A control board on a handlebar console needs a weatherproof cover that lifts off for service and carries two switches facing the operator. Measured from the middle of the console plate's rear edge, the plate is 450 mm wide there, 398 mm wide at 305 mm forward and 202 mm wide at its front, 385 mm forward, with a foam strip 3 mm high and 6 mm wide that follows the cover's rim, along the plate's edge but up to 15 mm inside it over the rear 60 mm of each side; M5 nuts wait on tabs that lean in by 28 degrees, 24 mm up their slope, one on each side 125 mm forward and one at the front. The stop button (22.3 mm hole, 45 mm deep behind the wall) and a toggle (12.3 mm, 32 mm deep) sit 55 mm left and right of the middle, 60 mm up a rear wall leaning 20 degrees, where a steel fork backs the button; sun, rain, ten a year.

Ten large, thin covers a year suit vacuum forming over a single male tool. ASA keeps its colour and toughness in sunlight.

The walls lean in by 20 degrees at the rear and 28 at the sides and front, to match fork and tabs, and that slope also lets the cover off the tool. Outer corners have a 10 mm radius, so the 2.2 mm wall is not drawn thin at a sharp edge.

A crown about 110 mm high at the rear gives the switches their depth. It narrows and falls forwards between lower shoulders, and these steps stiffen the skin.

The rim stops 2 mm above the plate and squeezes the 3 mm foam by a third. Three 5.5 mm screw holes and the two switch holes are drilled in a jig after trimming.

The part in build123d (millimetres):

```python
"""Cowl."""

from math import cos, hypot, radians, sin
from build123d import *

UP = (0, 0, 1)
LEFT = (0, 1, 0)
CLEAR = {3: 3.4, 5: 5.5, 6: 6.6, 8: 9, 10: 11, 12: 13.5, 14: 15.5}  # clearance holes, ISO 273 medium
CONSOLE_L = 385
COWL_RIM = [(0, 224), (305, 198), (CONSOLE_L, 100)]
COWL_LEAN, COWL_REAR_LEAN, COWL_T, COWL_R, COWL_SCREW_H = 28, 20, 2.2, 10, 24
COWL_TOP, COWL_LEDGE, COWL_CROWN = [(40, 110), (350, 54)], [(100, 78), (350, 26)], [(0, 232), (CONSOLE_L, 106)]
STOP_HOLE = 22.3
STOP_AT = (55, 60)
MODE_AT = (-55, 60)
MODE_HOLE = 12.3


def leaning(a, b, lean):
    """A wall of the cowl that rises from its rim a to b and leans in; its z points out."""
    along = (Vector(b) - Vector(a)).normalized()
    return Plane((*a, 0), x_dir=-along, z_dir=Vector(*UP).cross(along) * cos(radians(lean)) + Vector(0, 0, sin(radians(lean))))


def sloping(a, b):
    return Plane((a[0], 0, a[1]), x_dir=LEFT, z_dir=(a[1] - b[1], 0, b[0] - a[0]))


def both_flanks(a, b):
    return [leaning(a, b, COWL_LEAN), leaning((b[0], -b[1]), (a[0], -a[1]), COWL_LEAN)]


COWL_GAP = 2
COWL_BLENDS = (45, 110)
COWL_FLANKS, COWL_NOSE, COWL_REAR = both_flanks(*COWL_RIM[:2]), leaning((CONSOLE_L, 0), (CONSOLE_L, -1), COWL_LEAN), leaning((0, 0), (0, 1), COWL_REAR_LEAN)
FLANK_L = hypot(COWL_RIM[1][0], COWL_RIM[0][1] - COWL_RIM[1][1])
COWL_SEATS = [wall.location * Pos(-x, 0, 0) for wall, x in zip([*COWL_FLANKS, COWL_NOSE], (125, FLANK_L - 125, 0))]  # y runs up the wall
STOP_SEAT, MODE_SEAT = [COWL_REAR.location * Pos(-across, up) for across, up in (STOP_AT, MODE_AT)]


def is_sharp(body, edge):
    a, b = [face.normal_at(edge @ 0.5) for face in body.faces() if edge in face.edges()]
    return a.dot(b) < 0.999


def cowl_body(inset, depth):
    """A narrow crown on wider shoulders, all facets set in by inset and carried on to depth under the rim."""
    corners, bodies = both_flanks(*COWL_RIM[1:]), []
    for blend, facets in zip(COWL_BLENDS, ([COWL_REAR, COWL_NOSE, sloping(*COWL_TOP), *both_flanks((0, COWL_RIM[0][1]), COWL_CROWN[1])],
                                           [leaning((60, 0), (60, 1), 45), leaning((CONSOLE_L - 8, 0), (CONSOLE_L - 8, -1), COWL_LEAN), sloping(*COWL_LEDGE), *COWL_FLANKS, *corners])):
        body = Solid.make_box(700, 700, 300, Plane((-100, -350, -60)))
        for facet in facets:
            body = body.split(facet.offset(-inset), keep=Keep.BOTTOM)
        ridge = max((e for e in body.edges().filter_by(Axis.Y) if e.center().X > 100 or bodies), key=lambda e: e.center().Z)
        body = body.fillet(blend - inset, [ridge])
        bodies.append(body.fillet(COWL_R - inset, [e for e in body.edges() if e.bounding_box().max.Z > -50 and is_sharp(body, e)]))
    return bodies[0].fuse(bodies[1]).split(Plane.XY.offset(-depth), keep=Keep.TOP)


with BuildPart() as cowl:
    add(cowl_body(0, -COWL_GAP))
    add(cowl_body(COWL_T, 10), mode=Mode.SUBTRACT)
    with Locations(*[seat * Pos(0, COWL_SCREW_H) for seat in COWL_SEATS]):
        Cylinder(CLEAR[5] / 2, 12, mode=Mode.SUBTRACT)
    for seat, d in ((STOP_SEAT, STOP_HOLE), (MODE_SEAT, MODE_HOLE)):
        with Locations(seat):
            Cylinder(d / 2, 12, mode=Mode.SUBTRACT)

result = cowl.part
```
